Design the floor and side walls of an outdoor robot's hull, 20 a year. Datum: ground level midway between the wheels, x toward the tail.

- Outside width 400 mm, floor's underside at 78, ends at x ±286. Other pieces close ends and top.
- Wall tops: 272 high from x -176 to 238, then falling at 36° to the tail. Forward of -176 they start at 270 and fall at 36°.
- Wheel housings: 52 mm spigots at x ±198, height 127, with four M8 at 45° on a 70 mm circle. Plates inside the wall centre them.
- Floor, M5 screws: gearmotors at x ±170 and ±226, y ±83 and ±107; pillars at x -132 and 152, y ±146.
- Floor, others: M5 studs at (0, ±85), M12 drain at (0, 125).

Each gearmotor twists the floor with up to 30 N m through screw rows 56 mm apart. Each wheel bends its wall with 40 N m.

The floor has the hardest task: 30 N m over 56 mm pulls and pushes with 536 N at each row of gearmotor screws. I choose 2 mm S355, which yields later than soft deep-drawing sheet of the same thickness.

One laser-cut blank, bent twice into a U, keeps welds out of the lower corners, where water and load collect. The inside radius is 3 mm, which suits the stronger steel.

All openings are cut in the flat. The spigots get 52.8 mm holes, 0.4 mm clear all round, because the plates inside do the centring and the bends need not be that exact. M8 screws get 9 mm holes and M5 screws 5.5 mm. The stud holes are 5 mm and the drain's is 12.2 mm.

The wall tops follow the two slopes, with the 2 mm step at x -176 where the front covers lie on the edge instead of between the walls.

CAD program (build123d, mm):

```python
"""Tub."""

import math
from build123d import *

CLEAR = {3: 3.4, 4: 4.5, 5: 5.5, 6: 6.6, 8: 9}
WHEELBASE = 396
TYRE_D = 254
AXLE_Z = TYRE_D / 2
SHEET, BEND_R = 2, 2
TUB_BEND_R = 3  # the tub is of S355: its floor takes the gearmotors' torque
HULL_Y = 200
FLOOR_Z = 78
HULL_TOP = 272
TIP_X, TIP_Y, SIDE_X = 364, 81, 288  # the nose in plan; the tail is the same
SLOPE = 36  # of hood and tail
HOOD_X = -177
TAIL_X = 238
DRAIN_AT, DRAIN_HOLE = (0, 125), 12.2  # breather and drain in the floor
SLOPE_TAN, SLOPE_SIN, SLOPE_COS = (f(math.radians(SLOPE)) for f in (math.tan, math.sin, math.cos))
CORNER_ANGLE = math.degrees(math.atan2(SIDE_X - TIP_X, TIP_Y - HULL_Y)) % 180  # by which the sheets that close nose and tail turn back at their corners
CORNER_COS = math.cos(math.radians(CORNER_ANGLE))
WALL_X = SIDE_X - SHEET * CORNER_COS
HOUSING_D = 52
HOUSING_PCD = 70
GEARHEAD_AT = 130
BRACKET_T = 5
BRACKET_BOLTS = (56, (18, 42))
BAY_X = 10  # middle of the four pillars
STRAP_STUD_Y = 85
PILLAR_PITCH = (284, 292)
SIDES = (-1, 1)


def polar(radius, angle):
    return radius * math.cos(math.radians(angle)), radius * math.sin(math.radians(angle))


def on_circle(d, count, start=45):
    return [polar(d / 2, start + 360 * k / count) for k in range(count)]


def corners(length, width):
    return [(i * length / 2, j * width / 2) for i in SIDES for j in SIDES]


def outline(points, plane=Plane.XY):
    """A face inside the points; a third number rounds that corner."""
    if sum(p[0] * q[1] - q[0] * p[1] for p, q in zip(points, [*points[1:], points[0]])) < 0:
        points = points[::-1]
    with BuildSketch(plane) as sketch:
        Polygon(*[p[:2] for p in points], align=None)
        for a, b, radius in (p for p in points if len(p) > 2):
            fillet(sketch.vertices().sort_by_distance((a, b))[0], radius)
    return sketch.sketch


def bent(points, thickness, radius, plane):
    """The section of a bent sheet: one face runs through the points, the metal lies to their left."""
    ways = [(Vector(*q) - Vector(*p)).normalized() for p, q in zip(points, points[1:])]
    near, far = [], []
    for k, point in enumerate(points):
        before, after = ways[max(k - 1, 0)], ways[min(k, len(ways) - 1)]
        left = Vector(-before.Y - after.Y, before.X + after.X) / (1 + before.dot(after)) * thickness
        turn = before.cross(after).Z
        radii = ((), ()) if abs(turn) < 1e-9 else ((radius + thickness,), (radius,))[:: 1 if turn > 0 else -1]
        near.append((*point, *radii[0]))
        far.append((point[0] + left.X, point[1] + left.Y, *radii[1]))
    return outline(near + far[::-1], plane)


CREASE = SHEET * math.tan(math.radians(SLOPE / 2))  # by which the underside's creases lie further in
AXLES = [(i * WHEELBASE / 2, s) for i in SIDES for s in SIDES]  # front left, front right, rear left, rear right
BRACKET_SCREWS = [(x + i * BRACKET_BOLTS[0] / 2, s * (GEARHEAD_AT - back - BRACKET_T)) for x, s in AXLES for i in SIDES for back in BRACKET_BOLTS[1]]
PILLARS = [(BAY_X + x, y) for x, y in corners(*PILLAR_PITCH)]


def under(x, crease):
    """Height of a slope's underside at x; crease is where its outer face leaves the top."""
    return HULL_TOP - SHEET - SLOPE_TAN * (abs(x) - abs(crease) + CREASE)


TUB_FOLD = ([(-HULL_Y, HULL_TOP), (-HULL_Y, FLOOR_Z), (HULL_Y, FLOOR_Z), (HULL_Y, HULL_TOP)], SHEET, TUB_BEND_R, Plane.YZ)

with BuildPart() as tub:
    extrude(bent(*TUB_FOLD), WALL_X, both=True)
    side = [(-WALL_X, 0), (WALL_X, 0), (WALL_X, HULL_TOP - SLOPE_TAN * (WALL_X - TAIL_X)), (TAIL_X, HULL_TOP, BEND_R + SHEET),
            (HOOD_X + CREASE, HULL_TOP), (HOOD_X + CREASE, HULL_TOP - SHEET), (-WALL_X, under(WALL_X, HOOD_X))]
    extrude(outline(side, Plane.XZ), HULL_Y + 1, both=True, mode=Mode.INTERSECT)
    with BuildSketch(Plane.XZ):  # for the bearing housings
        with Locations(*[(i * WHEELBASE / 2, AXLE_Z) for i in SIDES]):
            Circle(HOUSING_D / 2 + 0.4)
            with Locations(*on_circle(HOUSING_PCD, 4)):
                Circle(CLEAR[8] / 2)
    extrude(amount=HULL_Y + 1, both=True, mode=Mode.SUBTRACT)
    with BuildSketch(Plane.XY.offset(FLOOR_Z)):  # motor brackets, pillars, strap studs and drain
        with Locations(*BRACKET_SCREWS, *PILLARS):
            Circle(CLEAR[5] / 2)
        with Locations(*[(0, s * STRAP_STUD_Y) for s in SIDES]):
            Circle(5 / 2)
        with Locations(DRAIN_AT):
            Circle(DRAIN_HOLE / 2)
    extrude(amount=SHEET, mode=Mode.SUBTRACT)

result = tub.part
```
